A side-brush drive on a floor robot has a flat gear case, open at the top. The cover closes it and carries the motor. Origin: brush axis, at the case's rim; x towards the motor; z up; in mm.

- Case: inside outline two rounds of radius 12.1 at x = 0 and 38.5, joined by tangents.
- Motor: on top at x = 38.5, with a 6.4 mm nose and two M2.5 holes at y = ±8.5.
- Two gears turn on 2 mm pins, at x = 26 (gear top z −2.1, pin top +1.0) and x = 13.5 (−5.8, −1.3). The first gear's wheel is 19.7 across, from z −2.1 to −5.1.
- Brush shaft: 3.55 mm journal at x = 0.
- Base posts flush with the rim at (10, ±18) and (58, 0).
- A jammed brush, 0.14 N·m, loads the second pin with up to 18 N.
- Grease stays in, hair out. 100,000 a year, the same part left and right.

Gear centres must hold while a jammed brush pushes the pins apart, so the cover is glass-filled nylon, moulded as a flat plate 2 mm thick with all its detail underneath.

Two bosses reach down to 0.2 mm above the gears and set their end play. Blind holes of 2.02 mm in them support the pins' upper ends, so the case does not carry the 18 N alone. The longer boss stands beside the first gear's wheel. At 4.6 mm across it clears the teeth by about 0.4 mm, so it could not be much thicker.

A plain 3.7 mm hole is the brush shaft's upper bearing; with slow, greased running no bush is needed. The motor's nose centres in a 6.5 mm hole.

A lip, 1.2 mm deep and 1.1 mm thick, enters the case with 0.1 mm of clearance. It locates the cover and gives grease and hair a longer way round. Beside the motor's 5 mm screw heads a 5.6 mm cut clears the heads by 0.3 mm and leaves 0.7 mm of its thickness. A 6.4 mm cut would leave only 0.3 mm, too thin to mould reliably in glass-filled nylon. Three ears reach the base's posts, so the same screws clamp cover and case. The plan is symmetrical about x and suits both sides.

The model, in CadQuery:

```python
"""Brush cover."""

import cadquery as cq

THIN = 2.0
DRAFT = 1
SMALL_CLEAR = 2.5
LEAD_IN = 0.3  # the chamfer of bores, seats and pins
GEAR_PIN = (2, 14)
MOTOR_SCREW_R = 8.5


def centres(stage):
    module, pinion, wheel = stage
    return module * (pinion + wheel) / 2


BRUSH_STAGES = [(0.5, 12, 38), (0.5, 12, 38), (0.5, 12, 42)]  # 35 to 1
BRUSH_AXES = [(sum(map(centres, BRUSH_STAGES[k:])), 0) for k in range(4)]
BRUSH_CASE = [(0, 0, 13.8), (*BRUSH_AXES[0], 13.8)]
BRUSH_COVER_Z = 29.2
BRUSH_GEAR_Z = 16.7
BRUSH_STEP = 3.7
BRUSH_GEAR_W = 3
BRUSH_PINS_Z = (16.2, 13.9)
BRUSH_SCREWS = [(10, 18), (10, -18), (58, 0)]


def wrap(circles, grow=0, z=0):
    """The outline of a band stretched round two equal circles (x, y, radius) on the x axis."""
    (x0, _, r), (x1, _, _) = circles
    width = 2 * (r + grow)
    return cq.Workplane("XY", origin=((x0 + x1) / 2, 0, z)).slot2D(x1 - x0 + width, width)


def bore(d, places, z0, z1):
    """Straight holes between two heights."""
    return cq.Workplane("XY", origin=(0, 0, z0)).pushPoints(places).circle(d / 2).extrude(z1 - z0)


def lead_in(d, place, z, size=LEAD_IN):
    """The chamfer of a hole's mouth that opens downward at height z."""
    return cq.Workplane("XY", origin=(*place, z)).circle(d / 2 + size).extrude(size, taper=45)


def brush_level(k):
    """The underside of the gear on axis k."""
    return BRUSH_GEAR_Z + (3 - k) * BRUSH_STEP


motor = BRUSH_AXES[0]
motor_screws = [(motor[0], s * MOTOR_SCREW_R) for s in (1, -1)]

lip = (
    wrap(BRUSH_CASE, -1.8)
    .extrude(-1.2, taper=DRAFT)
    .cut(wrap(BRUSH_CASE, -2.9, -1.2).extrude(1.2, taper=DRAFT))
    .cut(bore(5.6, motor_screws, 0, -1.2))  # room for the motor's screw heads; 0.7 of the lip stays
)

side_x, side_y = BRUSH_SCREWS[0]
end_x = BRUSH_SCREWS[2][0]
plate = (
    wrap(BRUSH_CASE)
    .extrude(THIN)
    .union(cq.Workplane("XY", origin=(side_x, 0, 0)).slot2D(2 * side_y + 7, 7, 90).extrude(THIN))
    .union(
        cq.Workplane("XY", origin=((motor[0] + end_x) / 2, 0, 0))
        .slot2D(end_x - motor[0] + 7, 7)
        .extrude(THIN)
    )
)
cover = plate.union(lip)

for k, z in zip((1, 2), BRUSH_PINS_Z):
    thrust = brush_level(k) + BRUSH_GEAR_W + 0.2 - BRUSH_COVER_Z
    boss = cq.Workplane("XY", origin=(*BRUSH_AXES[k], 0)).circle(4.6 / 2).extrude(thrust, taper=2)
    cover = (
        cover.union(boss)
        .cut(lead_in(GEAR_PIN[0] + 0.02, BRUSH_AXES[k], thrust))
        .cut(bore(GEAR_PIN[0] + 0.02, [BRUSH_AXES[k]], -10, z + GEAR_PIN[1] + 0.1 - BRUSH_COVER_Z))
    )

cover = (
    cover.cut(bore(3.7, [(0, 0)], 0, THIN))
    .cut(lead_in(3.7, (0, 0), 0))
    .cut(bore(6.5, [motor], 0, THIN))
    .cut(bore(2.7, motor_screws, 0, THIN))
    .cut(bore(SMALL_CLEAR, BRUSH_SCREWS, 0, THIN))
)

result = cover
```
